Background: a profile guide rail runs along a welded tube frame, whose 4 mm wall is neither flat enough nor thick enough to hold it. Something must carry the rail over the left half of each 3 m frame section.

- Length to cover: 1,500 mm, the most that the mill machines in one setting.
- Rail: 34 mm wide, its underside 15 mm above the tube's top. It is set parallel to a second rail.
- Rail screws: M8 every 80 mm on the rail's middle line, the first 40 mm from the left end. They reach 13 mm below the rail.
- The tube's top is 80 mm wide. The rail's middle lies 10 mm outward of the tube's. Under each rail screw the M8 hole goes on through the tube's wall.
- A guide block presses down with up to 6.1 kN and may lift with 2.5 kN.
- The frame is welded and stress-relieved before it is machined.
- Yearly need: 180.

The rail needs a machined face and real thread depth, and a plain steel bar gives both. I saw S235 flat, stitch-weld it to the tube and mill its top after stress relief, so that welding distortion is cut away.

Finished, it is 40 mm wide and 15 mm high. That leaves 3 mm beside the rail on each side, which lets the rail be shifted slightly when it is set parallel.

Nineteen M8 threads go right through. The screws engage over 13 mm, 1.6 times their diameter, which is ample for a lift of 2.5 kN. Through threads also leave no blind bottoms for chips.

The bar ends at the half-section because the mill's setting ends there.

The part in OpenSCAD (millimetres):

```openscad
// Rail seat.

$fn = 96;

HEAD = 1000;
MODULE = 3000;
MODULES = 3;
LENGTH = HEAD + MODULES * MODULE;
STARTS = [for (k = [0 : MODULES - 1]) HEAD + k * MODULE];
MIDDLES = [for (x = STARTS) x + MODULE / 2];
FRONT = -1;
RAIL_PITCH = 80;
RAIL_END = 20;
RAIL_STAGGER = 800;
SEAT_W = 40;
SEAT_H = 15;
eps = 0.01;

function rail_joints(side) =
    [60, each [for (x = MIDDLES) x - side * RAIL_STAGGER / 2], LENGTH - 20];

// Where the screws of a rail stand between two places along the track, counted from the first.
function rail_holes(side, start, end) =
    let (joints = rail_joints(side))
    [
        for (i = [0 : len(joints) - 2])
            for (x = [joints[i] + RAIL_END : RAIL_PITCH : joints[i + 1] - 1])
                if (start < x && x < end) x - start
    ];

module rail_seat(start, length) {
    difference() {
        translate([0, -SEAT_W / 2, 0])
            cube([length, SEAT_W, SEAT_H]);
        for (x = rail_holes(FRONT, start, start + length))
            translate([x, 0, -eps])
                cylinder(d = 8, h = SEAT_H + 2 * eps);
    }
}

rail_seat(HEAD, MODULE / 2);  // the gantry's table takes half a module at a time, so each half has its own bar
```
